- Joins a toothed tilt sector to the side of a welded cradle; two of these share the load.
- Datum: the cradle's flat side plate, to which it is welded.
- The sector's web, 25 mm thick, has its near face 60 from the datum. A shim pack, nominally 2 thick, goes between to square the sector to its pinion.
- At each pad the web has two 26 mm holes 95 apart, and a 25 mm reamed hole midway.
- The joint must come apart for re-shimming and return to the same place.
- Load: up to about 165 kN along the face at rated torque and 250 at the peak, reversing.
- Neither weldment is exact: expect a millimetre or so.
- 24 a year.

The gap less the shims leaves 58 mm, so the pad is a block of S355, 170 × 80 × 58, sawn from flat bar. Its outer face is machined, to give the shims a flat seat.

Two M24 bolts fit the web's holes. They go into threads right through the block, because there is no room for nuts against the cradle's side. Their friction holds perhaps 60 kN, not 165, so a dowel between them takes the rest. In one of 25 mm, to fit the web's present hole, the bore for the pull thread would leave 337 mm² at the joint: 105 kN on that is about 310 MPa of shear, and some 565 at the peak, high even for a hardened pin. Where the load reverses, about 200 is the most it should see, so that dowel would be too weak: by half at rated torque and nearly threefold at the peak. The dowel is therefore a hardened one of 40 mm, 80 long. Its M20 pull thread crosses the joint and leaves 942 mm² there, for 111 MPa and about 200 at the peak, which is just enough. The web's designer is asked to open the reamed hole from 25 to 40, and the shims' designer to narrow them from 60 to 50, so that they clear the dowel by 2.5.

The dowel hole is 39.97, a press fit. It is reamed through the web only once the mesh is set, so errors in either weldment are taken up by the shims and the play in the bolt holes, not by the gears. The threads are tapped after welding. At 170 × 80 the block leaves metal all round the holes and a long weld.

The model, in CadQuery:

```python
"""Sector pad."""

import cadquery as cq

SECTOR_SHIM_T = 2
CRADLE_X = 400
SECTOR_WEB_X = 460
PAD_PITCH = 95
PAD_W = 80
PAD_L = 170
PAD_T = SECTOR_WEB_X - SECTOR_SHIM_T - CRADLE_X
DOWEL_D = 40
DOWEL_SEAT = DOWEL_D - 0.03

pad = (
    cq.Workplane("XY")
    .box(PAD_L, PAD_W, PAD_T, centered=(True, True, False))
    .faces(">Z")
    .workplane(origin=(0, 0, PAD_T))
    .pushPoints([(PAD_PITCH / 2, 0), (-PAD_PITCH / 2, 0)])
    .hole(24)
    .faces(">Z")
    .workplane(origin=(0, 0, PAD_T))
    .hole(DOWEL_SEAT)
)

result = pad
```
